A gripper head turns under a slewing bearing. From top to bottom, the stack is: the bearing's inner ring, this part, a ring gear 25 mm thick, and the head's hub. Twelve M10 screws on a 184 mm circle clamp it all from below into the inner ring.

- Inner ring, gear and hub all have 160 mm bores. This part must centre the three on one axis.
- Between gear and bearing lies a loose stop ring, 8 mm thick with a 210.6 mm bore. It must turn freely around this part.
- The bearing's inner ring offers a face out to 227 mm diameter.
- Cables pass through the middle and need at least 90 mm.
- The clamped joint passes up to 970 N m of torque. The head and its load, 240 kg, hang from the screws.
- Every kilogram here is lifted with the mast.
- One per machine, 12 a year.

Three bores of one size call for a single sleeve through all of them. The collar is turned from thick 6061 tube, with spigots of 159.84 mm that leave 0.16 mm for assembly. The upper one enters the bearing by 6 mm. The lower one passes through the 25 mm gear and 6 mm into the hub.

Between them, a flange 210 mm across and 8.5 mm thick acts as a spacer. It leaves the 8 mm stop ring 0.5 mm of height and 0.3 mm all round, so clamping never grips it.

Aluminium saves weight and is strong enough. At about 25 kN a screw, 300 kN press on 13,400 mm², or 22 N/mm². With friction of 0.15, that clamp passes 300 × 0.15 × 0.092 = 4.1 kN m, four times the need.

The 130 mm bore leaves a 15 mm wall and ample room for the cables. Twelve 11 mm holes clear the screws.

The part in CadQuery (millimetres):

```python
"""Bearing collar."""

import math
import cadquery as cq

CLEAR = {4: 4.5, 5: 5.5, 6: 6.6, 8: 9, 10: 11, 12: 13.5, 16: 17.5, 20: 22.5}
SEAT_PLAY = 0.16  # round large spigots


def ring(d, count, start=0, centre=(0, 0)):
    turns = [math.radians(start + 360 * k / count) for k in range(count)]
    return [(centre[0] + d / 2 * math.cos(a), centre[1] + d / 2 * math.sin(a)) for a in turns]


SLEW_BORE = 160
SLEW_INNER = ring(184, 12, 15)
GEAR_T, COLLAR_D, COLLAR_T, COLLAR_BORE, COLLAR_SPIGOT = 25, 210, 8.5, 130, 6


def lathe(profile):
    """The half section (radius, height) of a round piece."""
    return cq.Workplane("XZ").polyline(profile).close()


r, low, high = (SLEW_BORE - SEAT_PLAY) / 2, -GEAR_T - COLLAR_SPIGOT, COLLAR_T + COLLAR_SPIGOT
collar = lathe([(COLLAR_BORE / 2, low), (r - 1, low), (r, low + 1), (r, 0), (COLLAR_D / 2, 0), (COLLAR_D / 2, COLLAR_T), (r, COLLAR_T), (r, high - 1), (r - 1, high), (COLLAR_BORE / 2, high)]).revolve(360, (0, 0, 0), (0, 1, 0))
holes = cq.Workplane("XY").pushPoints(SLEW_INNER).circle(CLEAR[10] / 2).extrude(COLLAR_T)

result = collar.cut(holes)
```
